Design the swivelling fork of the front caster of a 1.65 kg floor robot. Heights are above the ground, and distances are from the swivel axis.

- Swivel: a headed steel pin, 3 mm in diameter and knurled at its tip, hangs from a greased socket in the chassis and must be fixed in this part. Its tip is at height 19. A steel washer, 7 mm across, rests against the socket, with its lower face at 24.5.
- The chassis has a well of 39.6 mm diameter from height 11 to 21, and above it a hole of 8 mm up to the socket.
- Roller: barrel-shaped, 17 mm diameter in the middle and 13.5 mm at its ends, 15 mm long, on a 2 mm steel pin 24 mm long and knurled at one end. The roller's axis is level, at height 8.5, and trails by 6.5 mm.
- Loads: 16 N when the robot is set down on its front, and 4 N backward against a 3 mm floor bar.
- Hair and grit on the floor.
- 100,000 a year; two mould slides at most.

This part grips two steel pins and turns on a washer, so it is moulded in acetal: stiff, slippery and tough enough for press fits.

Its body is a disc 38 mm across that nearly fills the well, leaving 0.8 mm for hair to find. From there a cone leans back round the roller and ends 4.5 mm over the ground, so it clears a 3 mm bar. Its lower end is 25 mm across, which leaves a wall of 1.2 mm at the two rear corners of the roller's pocket. At 22 mm these corners would break through by 0.3 mm, in nicks 3 mm wide and 0.6 mm high whose feather edges catch hair.

A hub of 6.6 mm rises through the 8 mm hole to the washer. Its bore is 2.92 mm wide and 5.5 mm deep. The lead-in and the pin's chamfer take 0.4 mm each, so it grips the knurled pin over 4.7 mm. The worst moment is 16 N x 6.5 mm = 104 N mm, which gives about 6 x 104 / (3 x 4.7²) = 9 MPa in the bore. The press fit itself weighs more: it widens the bore by 0.08 / 2.92 = 2.7%. At a modulus of 2800 MPa that is 77 MPa, less some 15 for the pin's radial pressure, so the hub starts with a hoop stress of about 60 MPa, close to acetal's yield stress of some 65 MPa. This relaxes, and the grip with it, so pressed hubs must still be aged warm and then bear the 104 N mm without a crack or a loose pin.

The roller's pocket is 15.9 mm wide with 0.8 mm over the roller. Each cheek holds the 2 mm pin in a 1.94 mm hole some 3.5 mm long. Two slides core these holes from the sides. In front and at both sides the cone is hollowed from above to walls of about 1.6 mm. Behind the roller it stays solid, up to 3.5 mm thick, and the cheeks reach about 5.3 mm, so the mould needs a long holding pressure against sinks and voids.

The part in CadQuery (millimetres):

```python
"""Caster turret, upside down: z points to the ground, which is at z = 75. The swivel axis is at x = y = 0, and the roller trails toward +y."""

import cadquery as cq

THIN = 1.6
DRAFT = 0.6
BELLY_Z = 64
RIDE_Z = 75
PIN_D = 2
TURRET_D = 38
TURRET_Z = 54
TRAIL = 6.5
ROLLER_D = 17
ROLLER_L = 15
ROLLER_PIN_L = 24
STEM_D = 3
STEM_L = 20
SOCKET_Z = (36.3, 50)
WASHER_T = 0.5
TURRET_HUB_D = 6.6
STEM_Z = SOCKET_Z[0] - 0.3  # under the pin's head


def turned(corners):
    """A profile of (r, z) revolved about z."""
    return cq.Workplane("XZ").polyline(corners).close().revolve(360, (0, 0, 0), (0, 1, 0))


ROLLER_Z = RIDE_Z - ROLLER_D / 2


def turret_cone(inset):
    rim = BELLY_Z - 0.5 - inset / 2
    top = ROLLER_Z + 4 - inset
    cone = (
        cq.Workplane("XY", origin=(0, 0, rim))
        .circle(TURRET_D / 2 - inset)
        .workplane(offset=top - rim)
        .center(0, TRAIL - 0.5)
        .circle(12.5 - inset / 2)  # leaves 1.2 at the pocket's rear corners
        .loft()
    )
    base = TURRET_Z + 3 - 2 * inset
    return cone.union(turned([(0, base), (TURRET_D / 2 - inset + 0.1, base), (TURRET_D / 2 - inset, rim), (0, rim)]))


def roller_pocket(grow, z0, z1, taper=0):
    """The roller's pocket from z0 to z1, where it is narrower by its draft."""
    outline = (
        cq.Sketch()
        .rect(ROLLER_L + 0.8 + 2 * grow, ROLLER_D + 1.2 + 2 * grow)
        .vertices()
        .fillet(3 + grow)
    )
    return cq.Workplane("XY", origin=(0, TRAIL, z0)).placeSketch(outline).extrude(z1 - z0, taper=taper)


floor = ROLLER_Z - ROLLER_D / 2 - 0.8
foot = TURRET_HUB_D / 2 + 1.9
face = SOCKET_Z[1] + WASHER_T
hub = TURRET_HUB_D / 2
grip = STEM_D / 2 - 0.04

# cored out in front and at both sides
rear_wall = (
    cq.Workplane("XY", origin=(0, 0, RIDE_Z))
    .center(0, (TRAIL + 6 + 30) / 2)
    .rect(40, 30 - (TRAIL + 6))
    .extrude(TURRET_Z - 2 - RIDE_Z, taper=DRAFT)
)
cheeks = (
    cq.Workplane("XY")
    .box(40, 30 - (TRAIL - 3.4), RIDE_Z - (ROLLER_Z - 3.5), centered=(True, False, False))
    .translate((0, TRAIL - 3.4, ROLLER_Z - 3.5))
)
hub_wall = (
    cq.Workplane("XY", origin=(0, 0, RIDE_Z))
    .circle(foot + 0.25)
    .extrude(TURRET_Z - RIDE_Z, taper=DRAFT)
)
room = (
    turret_cone(THIN)
    .cut(roller_pocket(THIN, RIDE_Z, TURRET_Z - 2, DRAFT))
    .cut(rear_wall)
    .cut(cheeks)
    .cut(hub_wall)
)

turret = (
    turret_cone(0)
    .cut(room)
    .union(roller_pocket(THIN - 0.4, floor - THIN, floor))
    .union(turned([(0, floor + 0.5), (foot, floor + 0.5), (foot - 0.05, TURRET_Z + 1.4), (hub, TURRET_Z + 0.4), (hub - 0.1, face), (0, face)]))
    .cut(roller_pocket(0.05, ROLLER_Z + 4.1, floor, DRAFT))
)

# The pin's hole through the cheeks of the turret, and the notches over its ends
end = ROLLER_PIN_L / 2 - 0.6
pin_hole = cq.Workplane("YZ", origin=(0, TRAIL, ROLLER_Z)).circle((PIN_D - 0.06) / 2).extrude(end, both=True)
notch = cq.Workplane("YZ", origin=(end, TRAIL, ROLLER_Z)).circle(4.6 / 2).extrude(20 - end)
turret = turret.cut(pin_hole).cut(notch).cut(notch.mirror("YZ"))

stem_bore = turned([(0, face), (grip + 0.3, face), (grip, face + 0.4), (grip, STEM_Z + STEM_L), (0, STEM_Z + STEM_L)])
result = turret.cut(stem_bore)
```
